A sheet-steel housing under a truck's roof holds a 60 W computer, and this part closes one end of it, covering the edges of the floor, rear wall and top over 248 mm of depth and 305 mm of height. Measured from its lower rear corner, an emergency stop button with the usual 22 mm thread and a 60 mm disc sits 200 mm forward and 50 mm up; inside, the edge of a mounting plate meets it 28 to 34 mm forward and 28 to 277 mm up, with the computer ahead of that plate between 120 and 270 mm up. Only the housing's two ends hold the plate, which weighs 18 kg with its units; about 9 kg of that hangs on this part. The air is dry, fingers must stay out, and 100 are needed a year.

The sheet carries about 9 kg of the mounting plate and its units, and takes a hand striking the stop button. The weight pulls in the sheet's own plane: 90 N over 249 mm of 2 mm sheet is a shear of about 0.2 N/mm², which is next to nothing. Against the hand, three walls and the mounting plate stiffen the sheet. So 2 mm DC01 is enough, cut flat by laser and welded to the housing, with no bends of its own.

The button gets the standard 22.5 mm panel hole. At 50 mm from the lower edge its 60 mm disc lies fully on flat sheet, and the floor close below keeps the panel from flexing when someone hits it.

The computer has no fan, so warm air needs a way out. Two upright slots, 70 × 6 mm, are centred 215 mm up and 58 and 70 mm forward, level with the computer and clear of the mounting plate's weld. At 6 mm they are too narrow for a finger. Corners are rounded to 4 mm, and the part is painted with the housing.

CAD program (FreeCAD, mm):

```python
"""Housing far end.

x and z are the truck's: the lower rear corner is at x = 10, z = 1655.
Forward is -x, up is +z, and y runs outward from the sheet's inside face.
"""

import FreeCAD as App
import Part
from FreeCAD import Vector

Y = Vector(0, 1, 0)
BOX_X = (-240, 10)
BOX_Z = (1655, 1960)
BOX_T = 2
STOP_AT = (-190, 1705)


def slot(x, z, length, width):
    """An upright slot through the sheet, centred at x, z."""
    r = width / 2
    h = length / 2 - r
    a, b = Vector(x - r, 0, z - h), Vector(x - r, 0, z + h)
    c, d = Vector(x + r, 0, z + h), Vector(x + r, 0, z - h)
    wire = Part.Wire([
        Part.LineSegment(a, b).toShape(),
        Part.Arc(b, Vector(x, 0, z + h + r), c).toShape(),
        Part.LineSegment(c, d).toShape(),
        Part.Arc(d, Vector(x, 0, z - h - r), a).toShape(),
    ])
    return Part.Face(wire).extrude(Y * BOX_T)


def housing_end():
    x0 = BOX_X[0] + BOX_T
    sheet = Part.makeBox(BOX_X[1] - x0, BOX_T, BOX_Z[1] - BOX_Z[0], Vector(x0, 0, BOX_Z[0]))
    corners = [e for e in sheet.Edges if abs(e.Length - BOX_T) < 1e-6]
    sheet = sheet.makeFillet(4, corners)
    vents = [slot(x, z, 70, 6) for x, z in ((-60, 1870), (-48, 1870))]
    return sheet.cut(vents)


p = housing_end()
# IEC 60947-5-1 panel hole for this side's stop button
p = p.cut(Part.makeCylinder(22.5 / 2, BOX_T, Vector(STOP_AT[0], 0, STOP_AT[1]), Y))

result = p
Part.show(result)
```
